Where one boom tube slides out of another, sprayed concrete rebounds into the gap and would grind the bearings inside. The outer tube measures 200 × 250 mm with a 10 mm wall and 20 mm corner radii; the sliding one is 150 × 200 mm with 16 mm corner radii. It travels 1 m at 200 mm/s and can shift 0.5 mm sideways. Its far end carries a welded head much larger than the tube. Design what closes the gap at the outer tube's end face, for 20 booms a year. Grease and water are always there, and worn parts are replaced underground.

The large head decides the shape. A closed frame could only be fitted by pulling the boom apart, so the lip is two equal halves, put on from the sides and glued to the end face. Each stops 0.5 mm short of the middle, which leaves a 1 mm joint.

I cut them from 6 mm NBR sheet, which stands grease and water. The outside follows the outer tube, so nothing sticks out to be torn off. The inside follows the sliding tube with 0.3 mm clearance. Since that tube can shift by 0.5 mm, it touches the rubber now on one side, now on the other, without dragging all round. On the far side the gap then opens to 0.8 mm, and the joint between the halves is 1 mm wide. The lip therefore stops lumps and grains over 1 mm, but not finer sand or a film of grout, which still wear the bearings. So the lip as drawn doesn't close the gap. Its opening has to be cut 1.5 mm smaller than the sliding tube on every side, instead of 0.3 mm larger: with the tube shifted by 0.5 mm, the rubber on the far side is then still pressed by 1.5 - 0.5 = 1 mm. It will drag all round and wear faster, but it runs on grease and the halves can be replaced underground. The joint has to be filled with flexible sealant once both halves are on, and the tube still has to be washed.

From the 10 mm wall the rubber reaches about 15 mm inward unsupported, and 6 mm is stiff enough for that.

The part in OpenSCAD (millimetres):

```openscad
// Arm inner scraper.

$fn = 96;

// EN 10219 hollow sections: width, height, wall
ARM_TUBES = [[250, 300, 12], [200, 250, 10], [150, 200, 8]];
SCRAPER_T = 6;
TUBE_GAP = 0.3;
SPLIT_Y = -0.5;
eps = 1;

module tube_face(tube, grow = 0) {
    radius = 2 * tube[2] + grow;
    offset(r = radius)
        square([tube[0] + 2 * grow - 2 * radius, tube[1] + 2 * grow - 2 * radius], center = true);
}

// Half of the lip that keeps rebound out
module scraper(k) {
    tube = ARM_TUBES[k];
    rotate([90, 0, 90])
        linear_extrude(SCRAPER_T)
            difference() {
                tube_face(tube);
                tube_face(ARM_TUBES[k + 1], TUBE_GAP);
                translate([SPLIT_Y, -tube[1] / 2 - eps])
                    square([tube[0], tube[1] + 2 * eps]);
            }
}

scraper(1);
```
